A worm shaft runs in this bearing, which also lowers the worm out of its wheel when swung 90° by hand. Lengths are from the wheel's axis.
- Housing bore: 30 mm, length 19 to 78, axis 46.25 mm below the wheel's.
- Worm in mesh: 45 mm below the wheel's axis and 1.25 mm behind the bore's. It must drop 2.3 mm or more.
- Shaft: 14.97 mm journal; thrust faces at 21 and 98.4; 360 N either way.
- Wheel: 75 mm across, turning just above the inner end.
- Retaining ring: a recess 33.2 across, 3.04 deep from 78, then a 30 mm hole.
- Reading collar: 24 mm bore, from 86.2 to 98.2, centred on the shaft, held by an M4 set screw from behind, at 89.7.
- From the front: lock screw tip, 4.5 mm, at 60.5; oil at 47.5.
- Stop pin: 4 × 10 mm at 73.5, pointing back in mesh, reaching 20 mm from the bore's axis. It swings down in a recess in the housing's face, 21 mm in radius about that axis and 7.5 mm deep from 78, cut only behind and below the bore; the rest of the face stays at 78.
- 2,000 a year.

The shaft's place in mesh is 1.25 mm above and 1.25 mm behind the housing bore, so the sleeve's own bore is put there. Swung 90°, it lies as far below, a drop of 2.5 mm with no shift along the wheel's axis.

Cast iron is a good oiled bearing for a steel shaft. The outside is turned to 29.97 mm, then the 15 mm bore is reamed off centre, leaving at least 5 mm of wall under the lock groove. A 33 × 3 mm flange takes thrust both ways. Beyond it the neck is turned about the bore, so the reading collar stays true to the shaft; a flat takes its set screw.

The lock screw bears in a groove 0.5 mm deep, so its mark cannot bind the sleeve. A 2 mm chamfer at the inner end keeps clear of the wheel, which would pass the bare corner by only 0.2 mm. The pin's hole is blind and stops about 1.2 mm short of the bore.

The part in build123d (millimetres):

```python
"""Eccentric sleeve, as it lies in mesh.

z runs out along the housing bore's axis, from the point 46.25 below the wheel's axis; x points to the front, y up.
"""

from build123d import *

PLAY, SLIP = 0.03, 0.05  # off the shaft's diameter: with one face ground, bored or reamed; with neither
GAP = 0.2  # between collars that turn past each other
EDGE = 0.5  # chamfer of turned edges
BOSS_END = 78
OFFSET = 1.25
SLEEVE_D, SLEEVE_START, SHAFT_D = 30, 21, 15
SLEEVE_CHAMFER = 2  # clears the wheel's teeth
FLANGE_D, FLANGE_T, NECK_D, COLLAR_FLAT, OIL_HOLE_D = 33, 3, 24, 1, 3
STOP_Z = 73.5
STOP_PIN_R = 10
LOCK_Z = 60.5
OILER_Z = 47.5
LOCK_GROOVE_D, LOCK_GROOVE_W = 29, 6  # keeps the lock screw's mark out of the sleeve's fit
RING_T = 8
COLLAR_NECK_L = 7
COLLAR_L = 12
COLLAR_Z = BOSS_END + RING_T + GAP
SLEEVE_END = COLLAR_Z + COLLAR_L + GAP
PIN_D = 4
UP = (Align.CENTER, Align.CENTER, Align.MIN)


def radial(radius, z, angle=0):
    """The place on a cylinder about Z, looking outward."""
    return Rot(0, 0, angle) * Pos(radius, 0, z) * Rot(0, 90, 0)


def section(*corners):
    """The half section of a turned piece, from corners (diameter, z) or (diameter, z, chamfer)."""
    with BuildSketch(Plane.XZ) as sketch:
        Polygon(*[(d / 2, z) for d, z, *_ in corners], align=None)
        for d, z, size in [corner for corner in corners if len(corner) == 3]:
            chamfer(sketch.vertices().sort_by_distance((d / 2, z, 0))[0], size)
    return sketch.sketch


def groove(inner, outer, start, stop):
    """The half section of a groove between two diameters and two heights."""
    return section((inner, start), (outer, start), (outer, stop), (inner, stop))


flange = BOSS_END + FLANGE_T
with BuildPart() as sleeve:
    revolve(section((0, SLEEVE_START), (SLEEVE_D - PLAY, SLEEVE_START, SLEEVE_CHAMFER), (SLEEVE_D - PLAY, BOSS_END), (FLANGE_D, BOSS_END),
                    (FLANGE_D, flange, EDGE), (0, flange)), Axis.Z)
    revolve(groove(LOCK_GROOVE_D, SLEEVE_D, LOCK_Z - LOCK_GROOVE_W / 2, LOCK_Z + LOCK_GROOVE_W / 2), Axis.Z, mode=Mode.SUBTRACT)
    with Locations((-OFFSET, OFFSET, flange)):
        Cylinder((NECK_D - SLIP) / 2, SLEEVE_END - flange, align=UP)
    with Locations((-OFFSET, OFFSET, SLEEVE_START)):
        Hole(SHAFT_D / 2, SLEEVE_END)
        Cone(SHAFT_D / 2 + EDGE, SHAFT_D / 2, EDGE, align=UP, mode=Mode.SUBTRACT)
    with Locations(radial(SLEEVE_D / 2, STOP_Z, 180)):
        Hole(PIN_D / 2, SLEEVE_D / 2 - STOP_PIN_R)
    with Locations(radial(SLEEVE_D / 2, OILER_Z)):
        Hole(OIL_HOLE_D / 2, SLEEVE_D / 2)
    with Locations((-OFFSET - NECK_D / 2, OFFSET, COLLAR_Z + COLLAR_NECK_L / 2)):
        Box(2 * COLLAR_FLAT, NECK_D, 6, mode=Mode.SUBTRACT)

result = sleeve.part
```
